On each side of a harness's chest bib, a shoulder strap is drawn tight through a cam lock. The bib's padded cloth would stretch below the lock, so this piece backs it up. Positions are from the middle of the bib's lower edge.

- The lock is sewn on at 116 mm to the side and 222 mm up. It takes 38 mm webbing and is 20 mm long.
- This piece runs from just above a 10 mm hem, about 90 mm to the side, up to just below the lock, leaning 6.7° outward.
- It is sewn flat to the bib along its length. A 2.5 mm reflective piping is sewn beside its outer edge.
- On the wearer's left, a pocket window with a frame of 1.5 mm webbing is sewn to the same face of the bib. The frame's outer edge lies 91 mm to the side, from 110 to 194 mm up. A zip's frame begins 11 mm beyond its inner edge.
- The strap is pulled hand-tight, about 100 N.
- Used daily, in dust.
- Two per harness, 60 a year.

This is a stiffener in the line of pull: it hardly stretches, and its long seams spread the shoulder strap's 100 N over the height of the bib. Woven synthetic webbing of 1.5 mm does that easily.

The width is 38 mm, the same as the strap in the lock, so one roll serves both and the pull continues at full width. The length is 197.5 mm. At a lean of 6.7° its lowest corner then stays just above the hem, and its highest about 1 mm below the lock, so neither seam has to cross a double layer.

It is a plain rectangle with no holes, and the same piece fits left and right. The laser fuses the cut ends, which therefore don't fray and need no folding under.

On the wearer's left the pocket window is in the way: with its outer edge 91 mm to the side, its frame laps this piece's inner edge by up to 6 mm, between about 110 and 171 mm up. This piece has to stay in line with the lock, so the window's designer is asked to move the window and its frame 8 mm toward the middle of the bib, before anything is sewn on. They then clear this piece by nearly 2 mm and the zip's frame by 3 mm. This piece is drawn for the window in that place, and keeps its full width.

The part in FreeCAD (millimetres):

```python
"""Chest strap.

x counts from the strap's own middle line, and y up along that line from where it meets the bib's lower edge, 90 to the side of the bib's middle. z = 0 is the bib's face.
"""

import FreeCAD as App
import Part
from FreeCAD import Vector

WEB_T = 1.5

NECKLINE = 222
HEM = 10


def chest_strap():
    y0, y1 = HEM + 2.5, NECKLINE - 12
    return Part.makeBox(38, y1 - y0, WEB_T, Vector(-19, y0, 0))


result = chest_strap()
Part.show(result)
```
